This hub is the fixed half of a robot's wrist pivot: it sits in one prong of the forearm, carries the bearing on which the wrist swings, and holds the toothed ring of the reducer that drives it. Counted outward from the arm's mid-plane, the wrist's bearing, 60 × 78 × 10 mm and already pressed into the wrist, lies at 37 to 47; the prong has a 68 mm bore from 49 to a face at 58, with six M4 threads on a 76 mm circle in an 86 mm recess; the toothed ring, 60 mm across and 6.5 wide with twelve M3 screws on a 54 mm circle, seats at 53.4 round a turning cup of 43 mm; and a cap with a 60 mm spigot closes the outside at 65. It takes 43 N m of peak torque and about 400 N across the bearing, in grease, at the end of a long arm where weight counts, and 3,000 are needed a year.

Bearing seat, prong pilot and the reducer's seat must share one axis, or the reducer binds. So the hub is one turned piece. The loads are modest: 43 N m is 43 / 0.038 / 6 = 190 N at each M4 screw and 130 N at each M3. Aluminium carries that and keeps the arm's end light.

The wrist is already between the prongs when the hub goes in. Its 60 mm journal must therefore slide into the bearing by hand, until a 65 mm shoulder meets the inner ring. The bore of a bearing of normal class may be 0.015 mm under size, so a journal only 0.008 mm under could be up to 0.007 mm tight. This one is turned to 59.972 to 59.985 mm, which gives 0 to 0.028 mm of play. A 68 mm pilot centres it in the prong, and an 84 mm flange, 7 mm thick, takes the screws.

The bore is 46 mm, 1.5 mm clear of the cup all round. From 53.4 outward it opens to 60 mm, which seats the toothed ring and then the cap's spigot.

The model, in build123d:

```python
"""J5 hub. Fixed in the right prong: it carries the wrist's bearing, and holds the circular spline."""

import math
from collections import namedtuple
from build123d import *

def polar(radius, angle):
    return radius * math.cos(math.radians(angle)), radius * math.sin(math.radians(angle))


def circle_of(diameter, count, start=0):
    return [polar(diameter / 2, start + 360 * k / count) for k in range(count)]


def spots(place, points, height=0):
    return [place * Pos(x, y, height) for x, y in points]


LEAD_IN = 0.5
FIT = 0.04
SLIDE = 0.0215  # the journal is so far under 60, at the middle of 59.972 to 59.985: it slides into its bearing by hand
PITCH = {3: 0.5, 4: 0.7, 5: 0.8, 6: 1, 8: 1.25, 10: 1.5, 12: 1.75, 16: 2}
CLEARANCE = {3: 3.4, 4: 4.5, 5: 5.5, 6: 6.6, 8: 9, 10: 11, 16: 18}
Round = namedtuple("Round", "start outside inside edge", defaults=((), LEAD_IN))  # a turned piece: (diameter, up to z) for each step
WAVE_SEAT = 53.4
WAVE_OD = 60  # circular spline outer diameter, h7
WAVE_PCD = 54  # its bolt circle
WAVE_N = 12
SPLINE_SCREWS = circle_of(WAVE_PCD, WAVE_N)
HUB_SCREWS = circle_of(76, 6)
HUB_PILOT = 68
HUB_SEAT = 58
HUB_FACE = 65
J5_HUB = Round(37, [(60 - SLIDE, 47), (65, 49), (HUB_PILOT - FIT, HUB_SEAT), (84, HUB_FACE)], [(46, WAVE_SEAT), (WAVE_OD, HUB_FACE)],
               0.4)
DOWN = (Align.CENTER, Align.CENTER, Align.MAX)


def contour(start, steps, edge, sense):
    """(radius, z) along turned steps, outside (sense 1) or inside (-1), with a chamfer on each corner that stands out."""
    points, low = [], start
    for k, (diameter, high) in enumerate(steps):
        before, after = (sense * (diameter - steps[j][0]) / 2 if 0 <= j < len(steps) else 9 for j in (k - 1, k + 1))
        first, last = (min(edge, round(rise / 2, 2)) for rise in (before, after))
        points += [(diameter / 2 - sense * first, low), (diameter / 2, low + first)] if before > 0 else [(diameter / 2, low)]
        points += [(diameter / 2, high - last), (diameter / 2 - sense * last, high)] if after > 0 else [(diameter / 2, high)]
        low = high
    return points


def half_section(piece):
    """The sketch of a turned piece, to be revolved about z."""
    inside = contour(piece.start, piece.inside, piece.edge, -1) or [(0, piece.start), (0, piece.outside[-1][1])]
    with BuildSketch(Plane.XZ) as sketch:
        Polygon(*contour(piece.start, piece.outside, piece.edge, 1), *inside[::-1], align=None)
    return sketch.sketch


def holes(places, diameter, depth, above=0):
    """Cuts plain holes under the places, and clears the room above them."""
    with Locations(*[place * Pos(0, 0, above) for place in places]):
        Cylinder(diameter / 2, depth + above, align=DOWN, mode=Mode.SUBTRACT)


def tapped(places, thread, engaged):
    """Cuts blind threads for screws that go in so far."""
    holes(places, thread, math.ceil(engaged + 3.3 * PITCH[thread]), 1)


with BuildPart() as hub:
    revolve(half_section(J5_HUB), Axis.Z)
    holes(spots(Pos(), HUB_SCREWS, HUB_FACE), CLEARANCE[4], HUB_FACE - HUB_SEAT)
    tapped(spots(Pos(), SPLINE_SCREWS, WAVE_SEAT), 3, 5.5)

result = hub.part
```
